A toy knight's helmet needs a lower face: jaws, cheeks and a mouth with a studded grille, as a separate trim on the head's front shell. Heights are from the neck joint; depth is from the head's seam plane.

- Head shell, half width and front depth: 6.5 and 23 at 8 mm height; 19.5 and 23.5 at 17; 21.7 and 24 at 22.5; 22 and 26.5 at 45.5.
- Neck: 30 mm across, under the head.
- Keep clear: the nose, from 20.3 height and 8.5 to each side; the eyes, from 38 to 44.8 height and out to 18; the brow trim, from 46.5 up at the sides; the face's raised panel, 0.9 proud, whose edge runs from 20 height at 8 to each side to 23.4 at 17, up to 34.5 there, out to 20.2 at 36.7 height, and up to 39.8 there.
- Ear fins: they lie flat at 24.2 to each side, on 4.2 mm pegs in the seam plane, at 28.1 and 45.5 height.
- The back of the head closes at the seam plane.
- It looks like bright metal, and survives falls on the face.
- 100,000 a year.

ABS suits a trim that is cemented to an ABS head and painted silver. As a separate piece it gets a clean colour edge without masking the red face.

Its back follows the head with 0.05 mm for the cement, and the neck with 0.15, so it finds its own place. The sides reach 24 mm, which leaves 0.2 under the ear fins. It is cut back to 2.3 mm ahead of their pegs' centres, and its rear edge stops 0.1 short of the seam, so it can't hold the head open.

The front is built from flat facets, which catch the light like plate armour: jaws, cheek plates and narrow temples that pass outside the eyes. The mouth's frame ends at 19.7 mm height, just under the nose. Inside it a sunk grille with small studs leaves over 2 mm of wall, and a chin plate carries two grooves.

All of it faces forward, so the tool opens front to back without slides.

CAD program (CadQuery, mm):

```python
"""Jaw guard. Z counts from the floor under the robot: the neck joint lies at Z = 246.5. The seam plane is Y = 0, and the face looks toward -Y."""

import math
from itertools import combinations
import cadquery as cq

PIN_DRAFT, SKIN_DRAFT, END_DRAFT = 0.6, 2.5, 1.2
GLUE = 0.05
NECK_Z = 246.5
NECK_D = 30
FACE = [(254.5, 6.5, 19.5, 4, 23, 4), (263.5, 19.5, 14.5, 8, 23.5, 10), (269, 21.7, 16, 9, 24, 12), (292, 22, 16, 9, 26.5, 14), (302, 20, 14.5, 8, 26, 14),
        (309, 15, 12, 6, 20.5, 12), (313.5, 8.5, 7, 3.5, 11.5, 7), (315.3, 3, 2.5, 1.2, 4, 2)]
JAW_CHEEK = [(17.7, 279, 22), (17.7, 269.8, 22), (20.2, 279, 21.5), (20.2, 269.8, 21.5), (23.1, 283.4, 14.4), (23.1, 267.2, 14.4), (24, 283.7, -1), (24, 264.2, -1),
             (23.6, 264.4, 5.8), (17.2, 283.7, -1), (17.2, 264.2, -1), (17.5, 283.4, 14.4), (17.4, 264.4, 5.8)]
JAW_TEMPLE = [(20.4, 292.5, 14.6), (22.4, 292.5, 14.1), (22.6, 281, 14.1), (20.4, 281, 14.6), (23.7, 292.8, -1), (23.7, 281, -1), (20, 292.8, -1), (20, 281, -1)]
JAW = [(7, 265.6, 25.4), (7, 253.6, 24.8), (17.9, 269.7, 20.6), (20.6, 265.8, 17.4), (22.9, 263.2, 6.8), (23.2, 262.8, -1), (8.2, 252.7, -1), (6.5, 252.7, -1),
       (6.5, 266.2, -1), (19.4, 270.4, -1), (23.2, 269, -1), (21.4, 268.4, 15.4)]
EAR_X = 24.2
EAR_PEGS = (274.6, 292)


def slope(degrees):
    return math.tan(math.radians(degrees))


def flipped(points):
    return [(-p[0], *p[1:]) for p in points[::-1]]


def both(points):
    """A symmetric outline from its right half."""
    return [*points, *flipped([p for p in points if p[0]])]


def box(u0, v0, u1, v1):
    return [(u0, v0), (u1, v0), (u1, v1), (u0, v1)]


def inset(points, by):
    """The polygon with every side moved inward."""
    ps = [complex(*p[:2]) for p in points]
    hand = math.copysign(1, sum((a.conjugate() * b).imag for a, b in zip(ps, ps[1:] + ps[:1])))
    ways = [(b - a) / abs(b - a) * 1j * hand for a, b in zip(ps, ps[1:] + ps[:1])]
    moved = [p + by * (m + n) / (1 + (m.conjugate() * n).real) for p, m, n in zip(ps, ways[-1:] + ways, ways)]
    return [(p.real, p.imag) for p in moved]


def sides(points, height, radius=0.0):
    """The edges of a closed (x, z) polygon at a height toward the viewer, its corners rounded."""
    at = lambda p: cq.Vector(p.real, -height, p.imag)
    ps = [complex(*p[:2]) for p in points]
    ps = [p for a, p, b in zip(ps[-1:] + ps, ps, ps[1:] + ps[:1]) if abs(((p - a).conjugate() * (b - p)).imag) > 1e-6]
    if not radius:
        return [cq.Edge.makeLine(at(a), at(b)) for a, b in zip(ps, ps[1:] + ps[:1])]
    arcs = []
    for a, p, b in zip(ps[-1:] + ps, ps, ps[1:] + ps[:1]):
        m, n = (a - p) / abs(a - p), (b - p) / abs(b - p)
        half = math.acos((m.conjugate() * n).real) / 2
        reach = min(radius / math.tan(half), 0.45 * abs(a - p), 0.45 * abs(b - p))
        arcs.append((p + m * reach, p + (m + n) / abs(m + n) * reach * (1 - math.sin(half)) / math.cos(half), p + n * reach))
    return [e for arc, after in zip(arcs, arcs[1:] + arcs[:1])
            for e in (cq.Edge.makeThreePointArc(*map(at, arc)), cq.Edge.makeLine(at(arc[2]), at(after[0])))]


def ruled(*sections):
    """A straight loft through lists of edges, whose flat faces stay true planes."""
    def between(a, b):
        if a.geomType() != "LINE":
            return cq.Face.makeRuledSurface(a, b)
        corners = [a.startPoint(), a.endPoint(), b.endPoint(), b.startPoint()]
        return cq.Face.makeFromWires(cq.Wire.makePolygon(corners, close=True))
    walls = [between(a, b) for low, high in zip(sections, sections[1:]) for a, b in zip(low, high)]
    ends = [cq.Face.makeFromWires(cq.Wire.assembleEdges(edges)) for edges in (sections[0], sections[-1])]
    return cq.Solid.makeSolid(cq.Shell.makeShell([*ends, *walls]))


def pad(points, start, end, draft, radius=0.0, bevel=0.0):
    """An outline extruded from one height to another; it narrows by its draft, and ends in a bevel."""
    way, rise = math.copysign(1, end - start), abs(end - start) - bevel
    levels = [(start, 0), (start + way * rise, rise * slope(draft))] + [(end, rise * slope(draft) + bevel)] * bool(bevel)
    return ruled(*[sides(inset(points, by), h, radius and max(radius - by, 0.15)) for h, by in levels])


def chiselled(corners):
    """A convex body cut in flat facets through its corners."""
    points, rims, faces = [cq.Vector(*p) for p in corners], set(), []
    for a, b, c in combinations(points, 3):
        normal = (b - a).cross(c - a)
        if normal.Length < 1e-6:
            continue
        normal = normal.normalized()
        heights = [normal.dot(p - a) for p in points]
        on = tuple(k for k, h in enumerate(heights) if abs(h) < 1e-6)
        if (max(heights) > 1e-7 and min(heights) < -1e-7) or on in rims:
            continue
        rims.add(on)
        rim = [points[k] for k in on]
        middle = sum(rim, cq.Vector()) * (1 / len(rim))
        u = (rim[0] - middle).normalized()
        v = normal.cross(u)
        rim.sort(key=lambda p: math.atan2((p - middle).dot(v), (p - middle).dot(u)))
        faces.append(cq.Face.makeFromWires(cq.Wire.makePolygon(rim, close=True)))
    return cq.Solid.makeSolid(cq.Shell.makeShell(faces))


def seen(points, hand=1):
    """Corners given as (x, z, depth toward the viewer); hand -1 mirrors them."""
    return [(hand * x, -depth, z) for x, z, depth in points]


def control_points(corners):
    """Each corner (u, h, blend), with a point on either side of it where its blend begins."""
    points = []
    for k, (u, h, blend) in enumerate(corners):
        for j in (k - 1, k, k + 1):
            if 0 <= j < len(corners):
                step = complex(*corners[j][:2]) - complex(u, h)
                points.append(complex(u, h) + (step * min(blend / abs(step), 0.38) if step else 0))
    return points


def stations(rows, count):
    """Sections at even steps, on curves that pass through the given rows and never overshoot them."""
    flat = [[s, *(v for p in control_points(corners) for v in (p.real, p.imag))] for s, corners in rows]
    steps = [math.hypot(b[0] - a[0], max(abs(v - u) for u, v in zip(a[1:], b[1:]))) for a, b in zip(flat, flat[1:])]
    rates = [[(v - u) / h for u, v in zip(a, b)] for a, b, h in zip(flat, flat[1:], steps)]
    slopes = [rates[0], *([2 * p * q / (p + q) if p * q > 0 else 0 for p, q in zip(a, b)] for a, b in zip(rates, rates[1:])), rates[-1]]
    out = []
    for i in range(count):
        s, k = i * sum(steps) / (count - 1), 0
        while k < len(steps) - 1 and s > steps[k]:
            s, k = s - steps[k], k + 1
        t, h = s / steps[k], steps[k]
        r = [(1 + 2 * t) * (1 - t) ** 2 * a + t * (1 - t) ** 2 * h * p + t * t * (3 - 2 * t) * b + t * t * (t - 1) * h * q for a, b, p,
             q in zip(flat[k], flat[k + 1], slopes[k], slopes[k + 1])]
        out.append((r[0], [complex(u, v) for u, v in zip(r[1::2], r[2::2])]))
    return out


def grown(sections, by):
    """The sections of a skin that lies so far outside (or inside) the given one."""
    out, last, n = [], len(sections) - 1, len(sections[0][1])
    for k, (s, points) in enumerate(sections):
        (s0, before), (s1, after) = sections[max(k - 1, 0)], sections[min(k + 1, last)]
        along = [points[min(i + 1, n - 1)] - points[max(i - 1, 0)] for i in range(n)]
        outward = [-1j * t / abs(t) for t in along]
        flare = [((b - a) * o.conjugate()).real / (s1 - s0) for a, b, o in zip(before, after, outward)]
        shift = -by if k == 0 else by if k == last else -by * sum(f / math.hypot(1, f) for f in flare) / n
        out.append((s + shift, [p + o * (by * math.hypot(1, f) + shift * f) for p, o, f in zip(points, outward, flare)]))
    gap = lambda a, b: math.hypot(a[0] - b[0], max(abs(p - q) for p, q in zip(a[1], b[1])))
    step = gap(sections[1], sections[2]) / 2
    return [out[0], *(r for r in out[1:-1] if out[0][0] < r[0] < out[-1][0] and min(gap(r, out[0]), gap(r, out[-1])) > step), out[-1]]


def bspline(poles):
    """A cubic B-spline with evenly spaced knots, from its control points."""
    p = poles[1:-1]
    knots = [(a + b * 4 + c) * (1 / 6) for a, b, c in zip(p, p[1:], p[2:])]
    knots[0] = (p[0] * 3 + p[1] * 7 + p[2] * 2) * (1 / 12)
    knots[-1] = (p[-1] * 3 + p[-2] * 7 + p[-3] * 2) * (1 / 12)
    spots = [poles[0], *knots, poles[-1]]
    tangents = [(poles[1] - poles[0]) * 3, (poles[-1] - poles[-2]) * 3]
    return cq.Edge.makeSpline(spots, tangents=tangents, parameters=[float(k) for k in range(len(spots))], scale=False)


def hull(rows, grow=0.0, past=1.0, count=18):
    """Half a sculpted body on its parting plane, lofted through rows (station, corners).
    grow moves the skin out or in, past carries it beyond the parting plane; its end faces have draft."""
    sections, wires = stations(rows, count), []
    first, last = sections[0][0], sections[-1][0]
    for s, points in grown(sections, grow):
        lean = slope(END_DRAFT) * (first + last - 2 * s) / (last - first)
        points[0], points[-1] = [p + (q - p) * (0.1 * grow - past - p.imag) / (q - p).imag for p, q in (points[:2], points[:-3:-1])]
        spots = [cq.Vector(p.real, -p.imag, s + lean * p.imag) for p in points]
        wires.append(cq.Wire.assembleEdges([bspline(spots), cq.Edge.makeLine(spots[-1], spots[0])]))
    return cq.Solid.makeLoft(wires)


def faced(table):
    """Rows of a symmetric half body with a front, two sides and blended corners."""
    return [(s, both([(w, 0, 99), (w - d * slope(SKIN_DRAFT), d, blend), (p, f, 99)])) for s, w, d, p, f, blend in table]


def ear_way():
    """The trims stand back from the ears' pegs."""
    return (
        cq.Workplane("XY")
        .box(2 * EAR_X, 3.3, EAR_PEGS[1] - EAR_PEGS[0] + 4.6)
        .edges("|X")
        .fillet(1)
        .translate((0, -0.65, sum(EAR_PEGS) / 2))
    )


def neck_way():
    return cq.Workplane("XY", origin=(0, 0, NECK_Z)).circle((NECK_D + 0.3) / 2).extrude(266 - NECK_Z)


frame = both([(0, 253.2), (7.7, 253.2), (9.9, 256.6), (9.9, 264.2), (7.8, 266.2)])
mouth = both([(0, 259.7), (3.6, 259), (6.3, 256.5), (7.5, 257.6), (7.5, 263.2), (6.2, 264.5)])
chin, floor = both([(5.9, 254.7), (5.3, 256.4), (3.9, 258), (1.6, 259)]), 25.7

# Faceted jaws, cheek plates that stand forward, temples, and the bevelled frame of the mouth
part = cq.Workplane(obj=pad(frame, 12, 27, PIN_DRAFT, bevel=1.1))
for corners in (JAW, JAW_CHEEK, JAW_TEMPLE):
    for hand in (1, -1):
        part = part.union(chiselled(seen(corners, hand)))

# Studded grille, and an arched chin plate with two grooves
part = part.cut(pad(mouth, 27.4, floor, 10))
stud_d, stud_rise = 1.1, 0.4
ball = (stud_d**2 / 4 + stud_rise**2) / 2 / stud_rise
studs = [(1.9 * i, 263.3 - 1.35 * row) for row in range(4)
         for i in [k - 3 + row % 2 / 2 for k in range(7 - row % 2)] if row < 3 or abs(i) > 2]
part = part.union(cq.Workplane("XZ", origin=(0, ball - floor - stud_rise, 0)).pushPoints(studs).sphere(ball))
part = part.union(pad(chin, 26.2, 27.5, 8, 1.5))
for w, z in ((4.6, 255.3), (3.4, 256.8)):
    part = part.cut(pad(box(-w, z, w, z + 0.7), 27.8, 27.1, 10))

# It is seated on the face and round the neck
part = part.cut(cq.Workplane(obj=hull(faced(FACE), GLUE, count=22))).cut(neck_way())
beyond = cq.Workplane("XZ", origin=(0, -0.1, 250)).rect(300, 300).extrude(-150)
part = part.cut(beyond).cut(ear_way())

result = part
```
